We need a screw that doses powder from a hopper through a glass barrel, at roughly 0.4 mL a turn, fine enough to step by the milligram. All positions lie along the barrel from the hopper's centre. The barrel's bore is 14 mm. Powder drops in through a 13 mm opening at the centre and leaves into an outlet chamber that begins 47 mm to one side.

On the other side the glass ends at 66 mm. There a metal block with a 10 mm bore carries the screw up to 84 mm. Beyond it sits a drive knob with a 10 mm bore, 15 mm deep, whose foot is at 84.3 mm and whose 3 mm cross pin is at 91.3 mm. Powder must not reach the block. An O-ring of 10.5 × 2 mm is available for that. The drive is rated at 1 N m and peaks at 2 N m. The screw turns both ways, touches many different powders and gets washed; 320 a year.

Acetal suits a screw that runs against glass: it doesn't scratch the barrel, slides without grease and washes clean. At 320 a year a mould isn't justified, so it is turned from bar, 146 mm long, with the thread cut on the lathe.

The flights are 13.2 mm across, which leaves 0.4 mm to the glass, on a 7 mm core. A groove 4.15 mm wide at 5.5 mm lead moves π/4 × (13.2² − 7²) × 4.15 = 408 mm³ a turn. The flights run from just past the hopper's opening to the edge of the outlet chamber.

Behind them a full-diameter length fills the barrel. Its O-ring groove is 10.6 mm at the bottom, which squeezes the 2 mm cord into 1.7 mm and keeps powder from the journal. The journal is 9.9 mm, for 0.1 mm of play in the block.

The weakest place is the 6.8 mm neck where the thread runs out: 16 × 1,000 / (π × 6.8³) = 16 MPa in shear at 1 N m, less than half of what acetal bears. At the drive's peak of 2 N m it is 32 MPa, against the 38 MPa or so at which acetal yields in shear, and the neck's square corners add to it. That is too little in hand for a screw that may jam, so the motor's driver must be set to hold the torque to 1 N m before the screw is used.

The model, in build123d:

```python
"""Feed screw."""

import math
from build123d import *

Y = Vector(0, 1, 0)
CUT = Mode.SUBTRACT


def pair(half, middle=0):
    return [middle - half, middle + half]


def polar(r, degrees):
    return r * math.cos(math.radians(degrees)), r * math.sin(math.radians(degrees))


KNOB_D = 28
KNOB_BORE = 15
KNOB_SCREW_Z = 7
BARREL_END = 66
FEEDER_BLOCK_Z = (42, 84)
AUGER_D, AUGER_CORE, AUGER_LEAD, AUGER_GROOVE, AUGER_TIP, AUGER_TURNS = 13.2, 7, 5.5, 4.15, -48, 11  # 0.41 mL a turn
AUGER_JOURNAL, AUGER_RING, AUGER_RING_GROOVE = 10, 24, (10.6, 2.5)  # an O-ring keeps the powder from the journal
KNOB_PIN = (3, 20)
AUGER_KNOB, AUGER_RELIEF = FEEDER_BLOCK_Z[1] + 0.3, AUGER_TIP + AUGER_TURNS * AUGER_LEAD
AUGER_END = AUGER_KNOB + KNOB_BORE - 1
AUGER_PROFILE = [(0, AUGER_TIP), (AUGER_D / 2 - 1.6, AUGER_TIP), (AUGER_D / 2, AUGER_TIP + 1.6), (AUGER_D / 2, AUGER_RELIEF - 1), (AUGER_CORE / 2 - 0.1, AUGER_RELIEF - 1), (AUGER_CORE / 2 - 0.1, AUGER_RELIEF + 6), (AUGER_D / 2, AUGER_RELIEF + 6),
                 (AUGER_D / 2, BARREL_END - 0.2), (AUGER_JOURNAL / 2 - 0.05, BARREL_END - 0.2), (AUGER_JOURNAL / 2 - 0.05, AUGER_END - 0.5), (AUGER_JOURNAL / 2 - 0.55, AUGER_END), (0, AUGER_END)]


def outline(corners, eyes=(), blend=4):
    """A flat outline through corners (u, v) or (u, v, radius), joined to round eyes (u, v, radius) by blends."""
    with BuildSketch() as flat:
        area = sum(a[0] * b[1] - b[0] * a[1] for a, b in zip(corners, corners[1:] + corners[:1]))
        Polygon(*[c[:2] for c in (corners if area > 0 else corners[::-1])], align=None)
        for u, v, *r in corners:
            if r and r[0]:
                fillet(flat.vertices().sort_by_distance((u, v, 0))[0], r[0])
        for u, v, r in eyes:
            with Locations((u, v)):
                Circle(r)
        if eyes:
            face = flat.face()
            fillet([v for v in flat.vertices() if sum(face.is_inside(Vector(v) + Vector(*polar(0.1, a + 1))) for a in range(0, 360, 10)) > 19], blend)
    return flat.sketch


def box(u0, u1, v0, v1, r=0):
    return [(u0, v0, r), (u1, v0, r), (u1, v1, r), (u0, v1, r)]


def lathe(corners, mode=Mode.ADD):
    """Revolves corners (radius, z) about Z."""
    revolve(Plane.XZ * outline(corners), Axis.Z, mode=mode)


def facing(spots, way):
    return [Location(Plane(origin=p, z_dir=-way)) for p in spots]


def rod(spots, way, d, length, mode=Mode.ADD):
    with Locations(*facing(spots, way)):
        Cylinder(d / 2, length, align=(Align.CENTER, Align.CENTER, Align.MAX), mode=mode)


def drill(spots, way, d, depth):
    rod(spots, way, d, depth, CUT)


def pin_hole(foot):
    drill([(0, -KNOB_D / 2, foot + KNOB_SCREW_Z)], Y, KNOB_PIN[0], KNOB_D)


r, start = AUGER_D / 2, AUGER_TIP - AUGER_LEAD
with BuildPart() as turn:
    with BuildLine():
        path = Helix(AUGER_LEAD, AUGER_LEAD, r)
    sweep(Plane.XZ * outline(box(AUGER_CORE / 2, r + 1, 0, AUGER_GROOVE)), path, is_frenet=True)
with BuildPart() as screw:
    lathe(AUGER_PROFILE)
    for k in range(AUGER_TURNS + 1):
        add(Pos(0, 0, start + k * AUGER_LEAD) * turn.part, mode=CUT)
    lathe(box(AUGER_RING_GROOVE[0] / 2, r + 1, *pair(AUGER_RING_GROOVE[1] / 2, AUGER_RING)), CUT)
    pin_hole(AUGER_KNOB)

result = screw.part
```
